Lower front shell of a small camera drone; it carries the camera drive and video parts. Datum: x to the tail, y to the right, z up from the tips of the front arms' legs, mm; this shell's own feet end at z 5.1.

- Camera housing, 18 x 15 x 14, tilts from level to straight down about a cross axis at x -57, z 23, on 4 mm trunnions that reach y ±9.5. Hull caps come down over them to z 25.05.
- Servo, 8.2 x 15.3 x 16.2 high, shaft at x -41.4, z 23. The gears need 15.6 between shafts.
- Video board, 22 x 31 x 0.8, centred at (-23, -0.65), 1 W of heat. A microSD card (11 x 1) enters from the left, 2 above the board's underside. Adhesive foam tape, 16 x 7 x 1, centred at (-23, 0), holds the board down to the shell's floor.
- Flow sensor, 7 x 7, looks down at (-7.2, 0) through a 4.4 lens.
- Hull bosses, 3.7 thick, with 1.35 holes, end at (-38.2, ±14.2, 13.3) and (0, 0, 10.3).
- Folded rear arms come to rest on the sides near x -43, y ±17.6.
- 50,000 a year; dry use.

Everything inside has to find its place without adjustment, so the seats are moulded into one ABS shell with 1.2 mm walls.

The trunnions lie in slots 4.1 mm wide, open upward: the camera drops in and the hull's caps close the bearings. Four ribs with lead-ins grip the servo at its shaft's height, which fixes the 15.6 mm between the gears better than a full pocket with draft could.

The video board rests on two ledges between guide posts. These line its socket up with the slot, 12 x 1.3 mm for the 11 x 1 mm card, and take the card's push. The slot faces sideways, so it needs a small slide in the mould. Six vents, 15 x 1.2 mm, lie under the board for its 1 W. The flow sensor sits in a square frame over a window that flares downward.

Three screw towers have counterbores 0.8 mm deep that take the ends of the hull's bosses, so these locate the shell as well as hold it.

The model, in CadQuery:

```python
"""Belly."""

import math
import cadquery as cq

WALL, THIN, DRAFT, SEAM = 1.2, 1.1, 0.6, 0.2
FAR = 120  # reach of cutters
CLEAR_D = 2.0
BOSS_D, WELL_D, TOWER_D, REGISTER, LEAD_IN = 3.9, 3.7, 5.8, 0.8, 0.3
REAR_Z = 21
RING_H = 7
COLLAR_H = 0.2
LUG_T = 2
BODY_PLAN = [(-60, 17.7), (-70, 12)]
ROOF_Z = 34.2
WELL_Y = 16.2
TUNNEL_X = -3
BELLY_Y, BELLY_END, BELLY_Z, BELLY_BEVEL, BELLY_RISE = 17.8, 3.8, 7.5, 1.6, (-35, 2.5)
BELLY_RIM = [(-FAR, ROOF_Z - SEAM), (-49, ROOF_Z - SEAM), (-47.6, 21.2), (-39.2, 21.2), (-37.7, 17.8), (BELLY_END, 17.8)]
FACE_LEAN, CORNER_LEAN = 7, 2
CARD_X, CARD_Z, CARD_SLOT, CARD_RECESS, CARD_RELIEF = -23, 11.7, (12, 1.3), (16, 2.3, 0.35), 0.2  # for a microSD card, 11 x 15 x 1
JAW_LINE, JAW_STEP = [(-66, 10.5), (-47.6, 22.4)], 0.25  # the slanted step on each side
BELLY_FOOT, BELLY_FOOT_Y = [(-34, 8), (-24.5, 5.1), (-22.5, 5.1), (-19, 8)], (13.4, 15)
BELLY_SCREWS = [(-38.2, 14.2, 13.3), (-38.2, -14.2, 13.3), (0, 0, 10.3)]
VENTS, VENT = (-10, -7.5, -5, 5, 7.5, 10), (15, 1.2)
TILT_X = -57
TILT_Z = 23
TRUNNION_D = 4
BAY_Y = 7.85
BAY_END = -48
BAY_TOP = 27
MODULE = 0.6
TEETH = 26
HORN_D = 6
TRUNNION_PLAY = 0.1
CAP_W = 7.2
FIT = 0.15
CAP_Z = TILT_Z + (TRUNNION_D + TRUNNION_PLAY) / 2
SERVO_X, SERVO = TILT_X + MODULE * TEETH, (8.2, 15.3, 16.2)
VIDEO = (22, 31, 0.8)
VIDEO_X = -23
VIDEO_Y = -0.65
VIDEO_Z = BELLY_Z + WALL + 1
LEDGE_Y = 13.5
FLOW, FLOW_X, FLOW_LENS = (7, 7, 4.5), -7.2, 4.4
LUG_TOP = -RING_H - COLLAR_H
REAR_FLOOR = REAR_Z + LUG_TOP
KEEL_BOTTOM = REAR_FLOOR - LUG_T


def tan(degrees):
    return math.tan(math.radians(degrees))


def oblong(x0, x1, y0, y1):
    return [(x0, y0), (x1, y0), (x1, y1), (x0, y1)]


def inset(points, d):
    """A counter-clockwise outline with every side moved in by d."""
    moved = []
    for a, b, c in zip(points[-1:] + points, points, points[1:] + points[:1]):
        m, n = (cq.Vector(p[1] - q[1], q[0] - p[0]).normalized() for p, q in ((a, b), (b, c)))
        step = (m + n) * (d / (1 + m.dot(n)))
        moved.append((b[0] + step.x, b[1] + step.y))
    return moved


def prism(points, z0, z1, slope=DRAFT, plane="XY"):
    """An outline that holds at z0 and narrows by its draft toward z1."""
    if slope < 0:  # drawn from the wide end, which keeps the corners sharp
        points, z0, z1, slope = inset(points, abs(z1 - z0) * tan(slope)), z1, z0, -slope
    return cq.Workplane(plane).workplane(offset=z0).polyline(points).close().extrude(z1 - z0, taper=slope)


def across(points, y0=-FAR, y1=FAR, slope=0):
    """An outline in x and z, drawn from y0 to y1."""
    return prism(points, -y0, -y1, slope, "XZ")


def pin(x, y, d, z0, z1, slope=DRAFT):
    """A round boss or hole that is d across at z0 and narrows toward z1."""
    end = d / 2 - abs(z1 - z0) * tan(slope)
    return cq.Workplane("XZ", origin=(x, y, 0)).polyline([(0, z0), (d / 2, z0), (end, z1), (0, z1)]).close().revolve()


def facet(p, q, z, lean, d=0):
    """All that lies outside the plane through the level edge p to q of a counter-clockwise outline, leaning in by lean and moved in by d."""
    out = cq.Vector(q[1] - p[1], p[0] - q[0]).normalized() * math.cos(math.radians(lean)) + cq.Vector(0, 0, math.sin(math.radians(lean)))
    return cq.Workplane(cq.Plane((p[0], p[1], z), normal=out)).workplane(offset=-d).rect(3 * FAR, 3 * FAR).extrude(FAR)


def pair(shape):
    """A feature on the right side and its twin on the left."""
    return shape.mirror("XZ", union=True)


def guide(x, y, angle, z0, z1, depth=WALL, width=2):
    """A post with a lead-in that a board's edge slides down; it stands behind x, y, the way that angle points."""
    post = prism(oblong(0, depth, -width / 2, width / 2), z1, z0, -DRAFT)
    post = post.faces(">Z").edges("<X").chamfer(2 * LEAD_IN)
    return post.rotate((0, 0, 0), (0, 0, 1), angle).translate((x, y, 0))


def belly_skin(d=0):
    """The belly as a solid, moved in by d."""
    (xa, ya), (xb, yb) = BODY_PLAN
    bottom = BELLY_Z + BELLY_BEVEL
    part = prism(inset(oblong(xb - 5, BELLY_END, -BELLY_Y, BELLY_Y), d), ROOF_Z + 2, BELLY_Z + d)
    for side in (
        facet((xa, ya + 0.1), (xb, yb), ROOF_Z, -CORNER_LEAN, d),
        facet((1, BELLY_Y - 0.3), (0, BELLY_Y - 0.3), bottom, -45, d),
    ):
        part = part.cut(side).cut(side.mirror("XZ"))
    return (
        part.cut(facet((xb, yb), (xb, -yb), ROOF_Z, -FACE_LEAN, d))
        .cut(facet((BELLY_END - 0.3, -1), (BELLY_END - 0.3, 1), bottom + 0.4, -45, d))
        .cut(facet((BELLY_RISE[0], 1), (BELLY_RISE[0], -1), BELLY_Z, BELLY_RISE[1] - 90, d))
    )


def bay():
    """The camera's bay, open to the front and below."""
    return prism(oblong(-FAR, BAY_END, -BAY_Y, BAY_Y), BELLY_Z, ROOF_Z + 3, -DRAFT)


def belly_mouth():
    """The notch in the belly's end, through which the body's floor reaches in."""
    low, high = KEEL_BOTTOM - SEAM, BELLY_RIM[-1][1] + 1
    return prism([(0.3 - WELL_Y, low), (WELL_Y - 0.3, low), (WELL_Y + 0.1, high), (-0.1 - WELL_Y, high)], TUNNEL_X, FAR, 0, "YZ")


def u_slot(x, z, d):
    """A bearing that is open upward."""
    lean = (ROOF_Z + 1 - z) * tan(1)
    return (
        cq.Workplane("XZ")
        .moveTo(x + d / 2 + lean, ROOF_Z + 1)
        .lineTo(x - d / 2 - lean, ROOF_Z + 1)
        .lineTo(x - d / 2, z)
        .threePointArc((x, z - d / 2), (x + d / 2, z))
        .close()
        .extrude(BAY_Y + 2, both=True)
    )


def card_size(w, h):
    return oblong(CARD_X - w / 2, CARD_X + w / 2, CARD_Z - h / 2, CARD_Z + h / 2)


def jaw():
    """The front of the belly's sides stands a little proud above a slanted line."""
    (xa, za), (xb, zb) = JAW_LINE
    area = across([(xa, za), (xb, zb), (xb, ROOF_Z), (BODY_PLAN[1][0] + 0.8, ROOF_Z)])
    return belly_skin(-JAW_STEP).cut(belly_skin(WALL / 2)).intersect(area)


SIDES = (-1, 1)

floor, stuff = BELLY_Z + WALL, belly_skin(WALL / 2)
pocket = oblong(SERVO_X - SERVO[0] / 2 - 0.1, SERVO_X + SERVO[0] / 2 + 0.1, -BAY_Y, BAY_Y)
servo_z = TILT_Z + SERVO[0] / 2 - SERVO[2]

belly = (
    belly_skin()
    .cut(belly_skin(WALL))
    .union(jaw())
    .intersect(across(BELLY_RIM + [(BELLY_END, -FAR), (-FAR, -FAR)]))
)

# walls of the camera's bay and of the servo's pocket, with their bearings
wall_y = BAY_Y + WALL + 0.3
mouth = TRUNNION_D / 2 + TRUNNION_PLAY + LEAD_IN
belly = (
    belly.union(prism(oblong(-FAR, pocket[1][0] + WALL + 0.2, -wall_y, wall_y), BELLY_Z, BAY_TOP).intersect(stuff))
    .union(prism(oblong(-FAR, TILT_X - 4, -wall_y, wall_y), BELLY_Z, ROOF_Z - SEAM).intersect(stuff))
    .cut(bay())
    .cut(prism(pocket, servo_z, ROOF_Z, -DRAFT))
    .cut(prism(inset(pocket, 1), floor + 0.6, ROOF_Z, 0))
    .cut(u_slot(TILT_X, TILT_Z, TRUNNION_D + TRUNNION_PLAY))
    .cut(u_slot(SERVO_X, TILT_Z, HORN_D + 0.6))
    .cut(prism(oblong(TILT_X - CAP_W / 2 - 0.3, TILT_X + CAP_W / 2 + 0.3, -BAY_Y - 2, BAY_Y + 2), CAP_Z, BAY_TOP + 0.1, -1))
    .cut(across([(TILT_X - mouth, CAP_Z), (TILT_X, CAP_Z - mouth), (TILT_X + mouth, CAP_Z)], -BAY_Y - 2, BAY_Y + 2))
)

# four ribs with a lead-in grip the servo at its shaft's height, and set the gears' centre distance
for way in SIDES:
    face, back = SERVO_X + way * SERVO[0] / 2, SERVO_X + way * (SERVO[0] / 2 + 0.5)
    belly = belly.union(pair(across([(face, servo_z), (face, TILT_Z + 1), (back, BAY_TOP), (back, servo_z)], 5, 5 + WALL)))

# the video board lies on two ledges between guides, which set its card socket to the slot and take the card's push
ledge = oblong(VIDEO_X - VIDEO[0] / 2 + 1, VIDEO_X + VIDEO[0] / 2 - 1, LEDGE_Y - 0.5, LEDGE_Y + 0.5)
top, (front, rear) = VIDEO_Z + VIDEO[2] + 1, (VIDEO_X + way * (VIDEO[0] / 2 + FIT) for way in SIDES)
belly = (
    belly.union(pair(prism(ledge, VIDEO_Z, floor - 0.3, -DRAFT)))
    .union(pair(guide(front, 7, 180, floor - 0.3, top, 2)))
    .union(pair(guide(rear, 9, 0, floor - 0.3, top)))
)
for way in SIDES:
    belly = belly.union(guide(VIDEO_X + way * 7, VIDEO_Y + VIDEO[1] / 2 + FIT, 90, floor - 0.3, top, 1.8))
belly = belly.cut(belly_mouth())

# feet, screw towers, the flow sensor's seat and window, vents, card slot
belly = belly.union(pair(across(BELLY_FOOT, *BELLY_FOOT_Y)))
for x, y, z in BELLY_SCREWS:
    seat, rim = z - THIN, z + REGISTER
    belly = (
        belly.union(pin(x, y, TOWER_D + 0.2, BELLY_Z + 0.3, rim).intersect(stuff))
        # the well for the screw's head and the hole through its seat
        .cut(pin(x, y, WELL_D, seat, BELLY_Z - 1, -DRAFT))
        .cut(pin(x, y, CLEAR_D, seat - 0.1, seat + 2 * WALL, 0))
        # a counterbore with its lead-in, which takes the end of a boss
        .cut(pin(x, y, BOSS_D, z, rim + 0.1, -DRAFT))
        .cut(pin(x, y, BOSS_D - 0.1, rim - LEAD_IN, rim + 0.1, -45))
    )

flow_x, flow_y = FLOW[0] + 2 * FIT, FLOW[1] + 2 * FIT
flow_seat = (
    cq.Workplane(origin=(FLOW_X, 0, floor - 0.3))
    .rect(flow_x + 2, flow_y + 2)
    .rect(flow_x, flow_y)
    .extrude(2.3)
)
flow_lead_in = (
    cq.Workplane(origin=(FLOW_X, 0, floor + 2 - LEAD_IN))
    .placeSketch(cq.Sketch().rect(flow_x, flow_y).vertices().fillet(0.05))
    .extrude(LEAD_IN + 0.1, taper=-45)
)
vents = (
    cq.Workplane(origin=(0, 0, BELLY_Z))
    .pushPoints([(VIDEO_X, y) for y in VENTS])
    .slot2D(*VENT)
    .extrude(WALL)
)
belly = (
    belly.union(flow_seat)
    .cut(flow_lead_in)
    .cut(pin(FLOW_X, 0, FLOW_LENS + 2 * FIT, floor + 0.1, BELLY_Z - 0.1, -25))
    .cut(vents)
)

card_face = -BELLY_Y + (ROOF_Z + 2 - CARD_Z) * tan(DRAFT)
relief = oblong(CARD_X - CARD_RECESS[0] / 2, CARD_X + CARD_RECESS[0] / 2, BELLY_Z + 1, CARD_Z)
belly = (
    belly.cut(across(relief, card_face + CARD_RELIEF, -FAR / 3, -1))
    .cut(across(card_size(*CARD_RECESS[:2]), card_face + CARD_RECESS[2], -FAR / 3, -1))
    .cut(across(card_size(*CARD_SLOT), -BELLY_Y + 2, card_face + CARD_RECESS[2], -1))
)

result = belly
```
